- Keeps a bearing from rising out of its housing, beneath a small holding brake.
- Housing: flat top, Ø47, with the bearing's Ø26 outer ring flush in its middle. Three M3 screws on a 40 mm circle pass through brake, this part and housing.
- The bearing's inner ring, Ø15, turns and must stay free.
- The brake's Ø47 face lies on this part. Its disc has its lower side 2 mm above that face and must sit wholly on a driving square that begins 2.5 mm above the housing.
- Load: a shaft with its pulleys, under 0.5 kg, when the unit is handled.
- 600 a year, in a dry room.

The brake's disc sets a lower limit on thickness. With the disc 2 mm above the brake's face and the square starting at 2.5 mm, this ring must be at least 0.5 mm thick. At 1.5 mm the disc sits 1 mm up the square, which leaves room for tolerances.

The bore is 23 mm. It laps the bearing's outer ring by 1.5 mm all round and stays 4 mm clear of the turning inner ring. Outside it matches the housing at Ø47, with three 3.4 mm holes.

A flat ring with so little load is a laser-cut blank in DC01 sheet, zinc plated. The bearing is nominally flush, so the ring retains it but does not promise a preload.

CAD program (build123d, mm):

```python
"""Bearing retainer."""

from collections import namedtuple
from math import cos, radians, sin, tan
from build123d import *

CLEAR = {3: 3.4, 4: 4.5, 5: 5.5, 6: 6.6, 8: 9, 12: 13.5}


def ring(pcd, count, first=0.0):
    """Points on a bolt circle."""
    return [(pcd / 2 * cos(radians(first + 360 * k / count)), pcd / 2 * sin(radians(first + 360 * k / count))) for k in range(count)]


Brake = namedtuple("Brake", "d pcd flange body disc")
ROLL_BRAKE = Brake(47, 40, 6, 34, 29)
RETAINER_SCREWS = ring(ROLL_BRAKE.pcd, 3, 60)
BEARING_LIP = 23
RETAINER_T = 1.5


def outline(points, plane=Plane.XY):
    """A face through corners (u, v) or (u, v, radius)."""
    corners = [Vector(p[0], p[1]) for p in points]
    marks = []
    for k, p in enumerate(points):
        here, radius = corners[k], p[2] if len(p) > 2 else 0
        if radius <= 0:
            marks.append((here, None, here))
            continue
        a, b = (corners[k - 1] - here).normalized(), (corners[(k + 1) % len(points)] - here).normalized()
        half = radians(a.get_angle(b)) / 2
        marks.append((here + a * (radius / tan(half)), here + (a + b).normalized() * (radius / sin(half) - radius), here + b * (radius / tan(half))))
    edges = []
    for k, (start, middle, end) in enumerate(marks):
        if middle is not None:
            edges.append(Edge.make_three_point_arc(start, middle, end))
        edges.append(Edge.make_line(end, marks[(k + 1) % len(marks)][0]))
    return plane * Face(Wire(edges))


def tube_section(d, bore, long):
    return [(bore / 2, 0), (d / 2, 0), (d / 2, long), (bore / 2, long)]


def turned(points, mode=Mode.ADD):
    """Revolves a half section (radius, z) about Z."""
    return revolve(outline(points, Plane.XZ), Axis.Z, mode=mode)


def sink(section, spots, plane):
    """Cuts a round hole of that half section (radius, depth) at each spot of a plane."""
    tool = Solid.revolve(outline([(r, -depth, *radius) for r, depth, *radius in [(0, 0), *section]], Plane.XZ), 360, Axis.Z)
    add([plane.location * Pos(*spot) * tool for spot in spots], mode=Mode.SUBTRACT)


def through(spots, d, plane, depth):
    sink([(d / 2, 0), (d / 2, depth), (0, depth)], spots, plane)


def top(z):
    return Plane.XY.offset(z)


def tube(d, bore, long):
    with BuildPart() as part:
        turned(tube_section(d, bore, long))
    return part.part


with BuildPart() as part:
    add(tube(ROLL_BRAKE.d, BEARING_LIP, RETAINER_T))
    through(RETAINER_SCREWS, CLEAR[3], top(RETAINER_T), RETAINER_T)

result = part.part
```
